Ball bushings in a slide's carriage must not turn or creep along their bores, and each is held by one small piece put in from the carriage's side. At four per slide that makes 2,000 a year. All depths count from that side. The hole has an M8 thread down to 11.3 mm, goes on at 6.8 mm diameter to a flat step at 13.5 mm, and continues at 3.6 mm.

The bushing's surface lies at 16.5 mm, and has a hole 3.6 mm in diameter and 3 mm deep. The piece must enter it without pressing on its bottom, as that would squeeze the bushing on its shaft. Loads are only the bushing's drag. Nothing may stand out of the side, and it is tightened to 3 Nm.

A standard M8 dog-point screw has a point too thick for a 3.6 mm hole, so this one is turned from free-cutting steel and blackened.

Depth must not depend on the fitter. A 6.2 mm shank therefore lands on the step at 13.5 mm, and the 3.5 mm pin beyond it ends at 19 mm. That is 2.5 mm inside the bushing, with 0.5 mm left to the bottom.

The M8 thread is 9 mm long and ends at 9.3 mm, short of the tapped depth, so the shank always seats first. The outer end lies 0.3 mm below the carriage's side. It has a broached 4 mm hexagon socket, 3.5 mm deep, enough for 3 Nm.

The model, in FreeCAD:

```python
"""Locating screw. Its z counts inward from the carriage's side."""

import math
import FreeCAD as App
import Part
from FreeCAD import Vector

EDGE = 0.5  # chamfer at both ends of the thread
SINK = 0.3  # chamfer on the pin's tip
DRILL_POINT = 140
LOCATOR, LOCATOR_TOP, LOCATOR_THREAD, LOCATOR_SEAT, LOCATOR_TIP = 8, 0.3, 9, 13.5, 19  # thread's diameter, outer end, thread's length, shank's end, pin's end; the ends are depths from the side
LOCATOR_SHANK = 6.2
LOCATOR_PIN = 3.5
LOCATOR_KEY = 4
LOCATOR_SOCKET = 3.5


def pointed(shape, z, d, depth):
    """A hole that ends in the drill's point."""
    shape = shape.cut(Part.makeCylinder(d / 2, depth, Vector(0, 0, z)))
    point = d / 2 / math.tan(math.radians(DRILL_POINT / 2))
    return shape.cut(Part.makeCone(d / 2, 0, point, Vector(0, 0, z + depth)))


def turned(outline):
    """Solid turned about the z axis, from the (diameter, z) corners of its half section."""
    points = [Vector(d / 2, 0, z) for d, z in outline]
    section = Part.Face(Part.makePolygon(points + points[:1]))
    return section.revolve(Vector(0, 0, 0), Vector(0, 0, 1), 360)


thread_end = LOCATOR_TOP + LOCATOR_THREAD
screw = turned([(0, LOCATOR_TOP),
                (LOCATOR - 2 * EDGE, LOCATOR_TOP), (LOCATOR, LOCATOR_TOP + EDGE),
                (LOCATOR, thread_end - EDGE), (LOCATOR - 2 * EDGE, thread_end),
                (LOCATOR_SHANK, thread_end), (LOCATOR_SHANK, LOCATOR_SEAT),
                (LOCATOR_PIN, LOCATOR_SEAT),
                (LOCATOR_PIN, LOCATOR_TIP - SINK), (LOCATOR_PIN - 2 * SINK, LOCATOR_TIP),
                (0, LOCATOR_TIP)])
screw = pointed(screw, LOCATOR_TOP, LOCATOR_KEY, LOCATOR_SOCKET + 1)

corner = LOCATOR_KEY / 2 / math.cos(math.radians(30))
hexagon = [Vector(corner * math.cos(math.radians(60 * i)), corner * math.sin(math.radians(60 * i)), LOCATOR_TOP)
           for i in range(6)]
socket = Part.Face(Part.makePolygon(hexagon + hexagon[:1])).extrude(Vector(0, 0, LOCATOR_SOCKET))
screw = screw.cut(socket).removeSplitter()

result = screw
Part.show(result)
```
